Under the sliding bumper of a robot vacuum, this piece holds the bumper to the chassis, guides it and stops it at both ends of a 2.5 mm stroke. With x from the body's centre to the tail and z from the floor, the bumper's foot is at z 4.6 and follows the 228 mm wide rounded nose from x −128 to −59. Its four screw bosses end at z 15.5, with 4.8 mm wide gaps in the webs below them, at (−120.5, ±42) and (−80.3, ±108), for 2 × 16 mm screws. The chassis lip lies between z 4.9 and 6.9 and ends at x −68, y 105.4 to 110.2 on each side. Its slots round the side screws are 6.8 mm wide; those at the nose are 8.4 mm wide and end at x −114.8. Keep 2.5 mm clear of the floor. The yearly quantity is 30,000.

One ABS injection moulding can be clamp, guide and stop together. It is a flat band 5.3 mm wide, from z 3 to 4.6, so it passes 0.3 mm under the chassis lip.

Round each screw a 6.4 mm collar rises through the lip to z 6.9. In the side slots it has 0.2 mm of play each way and guides the stroke. In the wider nose slots it can move sideways, so the bumper can yaw. The nose collars reach the slot ends after 2.5 mm.

Two blocks stand just behind the lip's ends at x −68 and stop the bumper going forward.

Above the collars, 4.6 mm posts continue to z 15.5 and meet the bumper's bosses. The screw heads sit at z 4.9, up inside the collars, so the 16 mm screws reach 5.4 mm into the bosses and nothing hangs below the band.

The model, in CadQuery:

```python
"""Bumper strip."""

import math
import cadquery as cq

SIDES = (1, -1)
DRAFT = 0.6
HALF_LENGTH, HALF_WIDTH, BOW_R, CORNER_R = 128, 114, 500, 48
SHOULDER_SLANT = 15
SMALL_CLEAR = 2.2
BUMPER_END_X = -59
BUMPER_FOOT = 4.6
STRIP_FOOT, STRIP_INSETS = 3, (2, 7.3)
STRIP_SCREWS = [(x, s * y) for x, y in ((-120.5, 42), (-80.3, 108)) for s in SIDES]
COLLAR_D, COLLAR_SEAT, COLLAR_TOP = 6.4, 4.9, 6.9
POST_D = 4.6
POST_TOP = 15.5
LIP_Z, LIP_INSET, LIP_END_X, RIB_INSET = (4.9, COLLAR_TOP), 3, -68, 6.5  # the chassis lip on which the bumper's ribs rest and slide


def tan(degrees):
    return math.tan(math.radians(degrees))


def polar(r, degrees, x=0, y=0):
    return x + r * math.cos(math.radians(degrees)), y + r * math.sin(math.radians(degrees))


def symmetric(points):
    """A half outline and its image across the centre line."""
    return points + [(x, -y) for x, y in reversed(points)]


def level(z):
    return cq.Workplane("XY", origin=(0, 0, z))


def discs(points, d, z0, z1):
    """Straight round pins."""
    return level(z0).pushPoints(points).circle(d / 2).extrude(z1 - z0)


def drafted(points, d, z0, z1, draft=DRAFT):
    """Round pins that are true at z0 and narrow by the draft on their way to z1."""
    cone = cq.Solid.makeCone(d / 2, d / 2 - (z1 - z0) * tan(draft), z1 - z0)
    return level(z0).pushPoints(points).eachpoint(lambda loc: cone.moved(loc), True)


def plan(inset, z0, z1):
    """The rounded square: bowed nose and tail, straight sides."""
    cy, r = HALF_WIDTH - CORNER_R, CORNER_R - inset
    turn = math.degrees(math.asin(cy / (BOW_R - CORNER_R)))
    cx = polar(BOW_R - CORNER_R, turn, HALF_LENGTH - BOW_R)[0]
    (ax, ay), (bx, by) = polar(r, turn, cx, cy), polar(r, 45, cx, cy)
    return (
        level(z0)
        .moveTo(ax, -ay)
        .threePointArc((HALF_LENGTH - inset, 0), (ax, ay))
        .threePointArc((bx, by), (cx, cy + r))
        .lineTo(-cx, cy + r)
        .threePointArc((-bx, by), (-ax, ay))
        .threePointArc((inset - HALF_LENGTH, 0), (-ax, -ay))
        .threePointArc((-bx, -by), (-cx, -cy - r))
        .lineTo(cx, -cy - r)
        .threePointArc((bx, -by), (ax, -ay))
        .close()
        .extrude(z1 - z0)
    )


def beyond(x, way, z0, z1):
    """All that lies behind (1) or ahead of (-1) the slanted ends that meet the sides at x."""
    slant = tan(SHOULDER_SLANT)
    points = symmetric([(x - 20 * slant, HALF_WIDTH - 20), (x + 10 * slant, HALF_WIDTH + 10), (way * 150, HALF_WIDTH + 10)])
    return level(z0).polyline(points).close().extrude(z1 - z0)


strip = (
    plan(STRIP_INSETS[0], STRIP_FOOT, BUMPER_FOOT)
    .cut(plan(STRIP_INSETS[1], STRIP_FOOT, BUMPER_FOOT))
    .intersect(beyond(BUMPER_END_X, -1, STRIP_FOOT, BUMPER_FOOT))
    .union(discs(STRIP_SCREWS, COLLAR_D, STRIP_FOOT, BUMPER_FOOT))
    .union(drafted(STRIP_SCREWS, COLLAR_D, BUMPER_FOOT, COLLAR_TOP))
    .union(drafted(STRIP_SCREWS, POST_D, COLLAR_TOP, POST_TOP, 0.5))
)

# forward stops, behind the ends of the chassis lip
stops = (
    level(BUMPER_FOOT)
    .pushPoints([(LIP_END_X + 1.2, s * (HALF_WIDTH - (RIB_INSET + LIP_INSET) / 2)) for s in SIDES])
    .rect(2.4, RIB_INSET - LIP_INSET)
    .extrude(LIP_Z[1] - BUMPER_FOOT)
    .edges("|Z")
    .fillet(0.3)
)

result = (
    strip.union(stops)
    .cut(discs(STRIP_SCREWS, 4.2, STRIP_FOOT, COLLAR_SEAT))
    .cut(drafted(STRIP_SCREWS, SMALL_CLEAR, COLLAR_SEAT, POST_TOP, -0.5))
)
```
